- Fixes the pilot's forward-looking camera inside a drone's nose, so that the picture stays level and still.
- Datum: centre of the camera's front face; x forward, y to the side.
- Camera: 19 x 19 mm, 10 mm deep, 8 g. One M2 thread in each side, at x = −5; a plug in the middle of the back, which needs a 7 mm opening.
- Nose: two posts, 6 mm across, at y ±17, with flat ends at x = −10 that face aft. Each has a 1.7 mm pilot hole, 8.5 mm deep, for a 2.2 x 9.5 mm self-tapping screw.
- Camera and bracket go in together from behind.
- Room: 50 mm wide inside the nose, and 15 mm free behind the posts' ends.
- Motor vibration and rough belly landings.
- 100 a year.

Two side threads alone would let the camera nod, so the bracket is a U whose back plate also lies against the camera's rear. That fixes its angle without any adjustment.

The back plate is 2 mm thick and 41 mm wide, which reaches over both posts; 2.5 mm holes at y ±17 take its screws. The posts' ends and the camera's back lie in one plane, so the plate can be flat. A 7 mm hole in the middle passes the plug.

Two cheeks, 2 mm thick, stand 19.3 mm apart, for 0.15 mm of play a side. They stop 1 mm short of the camera's front. The M2 screws pass through 2.3 mm holes at x = −5. At 12 mm high, the bracket leaves the camera's top and bottom free.

I print it solid in PETG, standing on its edge: the layers then run round both corners of the U, and a knock doesn't pull them apart.

The model, in CadQuery:

```python
"""Camera bracket."""

import cadquery as cq

FIT = 0.3
CAMERA = (19, 10)
BRACKET_THICK, BRACKET_HIGH, BRACKET_PITCH = 2, 12, 34

size, depth = CAMERA
arms = (
    cq.Workplane("XY", origin=(-depth / 2 - 1, 0, 0))
    .rarray(1, size + FIT + BRACKET_THICK, 1, 2)
    .rect(depth, BRACKET_THICK)
    .extrude(BRACKET_HIGH / 2, both=True)
)
bracket = (
    cq.Workplane("XY", origin=(-depth - BRACKET_THICK / 2, 0, 0))
    .box(BRACKET_THICK, BRACKET_PITCH + 7, BRACKET_HIGH)
    .union(arms)
    .copyWorkplane(cq.Workplane("YZ", origin=(-depth, 0, 0)))
    .pushPoints([(0, 0)])
    .hole(2 * 3.5)  # for the camera's plug
    .copyWorkplane(cq.Workplane("YZ", origin=(-depth, 0, 0)))
    .rarray(BRACKET_PITCH, 1, 2, 1)
    .hole(2 * 1.25)
    .copyWorkplane(cq.Workplane("XZ", origin=(-depth / 2, -size, 0)))
    .pushPoints([(0, 0)])
    .hole(2 * 1.15, 2 * size)
)

result = bracket
```
